- Drives the rope drum from a grinder's table handwheel, and must leave mesh while the table runs under oil. Dry grit outside.
- Positions in mm from the bed's front face, plus towards the operator.
- Housing bore: 24 from -36 to 12, then 20 up to 29. Oil at 20 bar enters at 8 while the table is powered. The housing goes through a 44 hole in the bed.
- Drum gear: module 1.5, 36 teeth, from -47 to -39, centres 42 apart.
- Handwheel: bore 16 with a 5 mm key, from 38 to 50, held by an M12 nut.
- A spring pulls forwards into mesh with 53 N, and with 77 N once the shaft is 9 back, where the handwheel stops it.
- Hand load: 30 N at 52 mm radius.
- 200 a year.

Centres of 42 mm leave 20 teeth for this gear: 2 x 42 / 1.5 - 36. The hand puts 30 x 52 / 15 = 104 N on them, light work for C45 over 7.6 mm of full width.

The shaft is also a stepped piston. It falls from 24 to 20 mm at position 6, so the oil acts on 138 mm² x 2 N/mm² = 276 N against the spring's 77 N. After 9 mm the teeth are 1 mm clear of the drum's. An O-ring on each diameter, at 0 and 25, stays in its own bore over that travel.

A 26 mm collar beside the gear meets the housing's rear end and stops the spring's pull at full mesh. From there the diameters step down towards the front, so the shaft is turned from one bar and slides in from behind. The gear, 33 mm over its tips, follows the housing through the bed.

The handwheel sits on a 16 mm keyed seat against the 20 mm shoulder.

The front ends of the teeth have a chamfer of 0.4 mm x 45° on both flanks, because the gear slides into mesh. Square ends would butt against the drum's, and only the 0.15 mm of backlash would let them in as the hand turns. The chamfers widen that to 0.15 + 2 x 0.4 = 0.95 mm in each pitch of 4.71 mm; outside it the ends still butt, until the hand has turned the wheel by up to 15°. The tips, 0.96 mm thick, have no room for more. That leaves 7.6 mm of full width for the 104 N.

The part in FreeCAD (millimetres):

```python
"""Hand pinion. As the throttle opens, 20 bar on its step, 275 N, pushes it out of mesh; at stop its spring, 53 N, draws it in again."""

import math
import FreeCAD as App
import Part
from FreeCAD import Vector

BACK = Vector(0, 1, 0)
UP = Vector(0, 0, 1)
RING_GROOVE = 3.4  # off the diameter, for an O-ring of 2 mm cord
BACKLASH = 0.15
PITCH = {4: 0.7, 5: 0.8, 6: 1, 8: 1.25, 10: 1.5, 12: 1.75, 24: 2}  # M24 fine


def polar(radius, degrees):
    return Vector(radius * math.cos(math.radians(degrees)), radius * math.sin(math.radians(degrees)), 0)


HAND_MODULE = 1.5
HAND_TEETH = 20
HAND_HUB = (24, 50)
HAND_GEAR = (-47, -39)
HAND_LEAD = 0.4  # chamfers the flanks' front ends, which slide into the drum's teeth
HAND_SHOULDER = 38
HAND_THREAD = (52, 63)
HAND_SEAT = 16
HAND_KEY = 43.5
HAND_BACK, HAND_STEP, HAND_RINGS = -36, 6, (0, 25)  # the pinion's shaft is a stepped piston
HAND_BORES = (24, 20)  # diameters


def cylinder(d, low, high):
    return Part.makeCylinder(d / 2, high - low, Vector(0, 0, low))


def steps(start, *lengths, lead=0):
    """A stepped shaft along z from start: (diameter, up to z), ...; lead chamfers its far end."""
    parts = []
    for d, end in lengths[:-1]:
        parts.append(cylinder(d, start, end))
        start = end
    d, end = lengths[-1]
    parts.append(cylinder(d, start, end - lead))
    if lead:
        parts.append(Part.makeCone(d / 2, d / 2 - lead, lead, Vector(0, 0, end - lead)))
    return parts


def neck(d):
    """The diameter of a thread's relief groove."""
    return round(d - 1.5 * PITCH[d], 1)


def ring_groove(d, z):
    """The groove for an O-ring of 2 mm cord, in a spool or spigot of that diameter."""
    return cylinder(d + 1, z - 1.4, z + 1.4).cut(cylinder(d - RING_GROOVE, z - 1.4, z + 1.4))


def slot(length, width, depth, at):
    x, r = (length - width) / 2, width / 2
    outline = Part.Wire([
        Part.LineSegment(Vector(-x, -r, 0), Vector(x, -r, 0)).toShape(),
        Part.Arc(Vector(x, -r, 0), Vector(x + r, 0, 0), Vector(x, r, 0)).toShape(),
        Part.LineSegment(Vector(x, r, 0), Vector(-x, r, 0)).toShape(),
        Part.Arc(Vector(-x, r, 0), Vector(-x - r, 0, 0), Vector(-x, -r, 0)).toShape(),
    ])
    shape = Part.Face(outline).extrude(UP * depth)
    return shape.transformed(at.toMatrix())


def teeth(module, count, zs, lead, first=0, backlash=BACKLASH):
    """Involute teeth, 20 degrees; a tooth points to the angle first. lead chamfers both flanks at their far end."""
    pitch, pressure = module * count / 2, math.radians(20)
    base, root, tip = pitch * math.cos(pressure), pitch - 1.25 * module, pitch + module
    low, high = zs

    def half(radius):
        angle = math.acos(min(base / radius, 1))
        flank = math.tan(pressure) - pressure - math.tan(angle) + angle
        return math.degrees(math.pi / 2 / count - backlash / 4 / pitch + flank)

    def flank_edge(middle, side):
        curve = Part.BSplineCurve()
        curve.interpolate([polar(r, middle + side * half(r)) for r in radii])
        return curve.toShape()

    def arc(radius, start, end):
        return Part.Arc(polar(radius, start), polar(radius, (start + end) / 2), polar(radius, end)).toShape()

    radii = [root + (tip - root) * k / 4 for k in range(5)]
    edges = []
    for k in range(count):
        middle = first + 360 * k / count
        edges += [
            flank_edge(middle, -1),
            arc(tip, middle - half(tip), middle + half(tip)),
            flank_edge(middle, 1),
            arc(root, middle + half(root), middle + 360 / count - half(root)),
        ]
    outline = Part.Face(Part.Wire(edges))
    outline.translate(Vector(0, 0, low))
    gear = outline.extrude(UP * (high - low))
    radii = [r + module / 5 for r in radii]  # the chamfers start just over the root and run out past the tip
    for k in range(count):
        middle = first + 360 * k / count
        for side in (-1, 1):
            slope = polar(lead, middle - 90 * side) + UP * lead  # 45 degrees, into the tooth
            flank = flank_edge(middle, side)
            flank.translate(UP * (high - lead) - slope * 0.5)
            gear = gear.cut(flank.extrude(polar(2 * lead, middle + 90 * side)).extrude(slope * 2))
    return gear


def key_place(d, wide, z):
    """The floor of a DIN 6885 keyseat, on the +x side of a shaft."""
    return App.Placement(Vector(d / 2 - 0.6 * wide, 0, z), App.Rotation(BACK, 90))


wide, narrow = HAND_BORES
pinion = teeth(HAND_MODULE, HAND_TEETH, HAND_GEAR, HAND_LEAD, first=90)
shaft = steps(HAND_GEAR[1] - 2, (26, HAND_BACK), (wide - 0.04, HAND_STEP), (narrow - 0.04, HAND_SHOULDER), (HAND_SEAT - 0.02, HAND_HUB[1] - 0.5),
              (neck(12), HAND_THREAD[0]), (12, HAND_THREAD[1]), lead=1.2)
pinion = pinion.multiFuse(shaft).removeSplitter()
for d, z in zip(HAND_BORES, HAND_RINGS):
    pinion = pinion.cut(ring_groove(d, z))
pinion = pinion.cut(slot(10, 5, 5, key_place(HAND_SEAT, 5, HAND_KEY)))

result = pinion
Part.show(result)
```
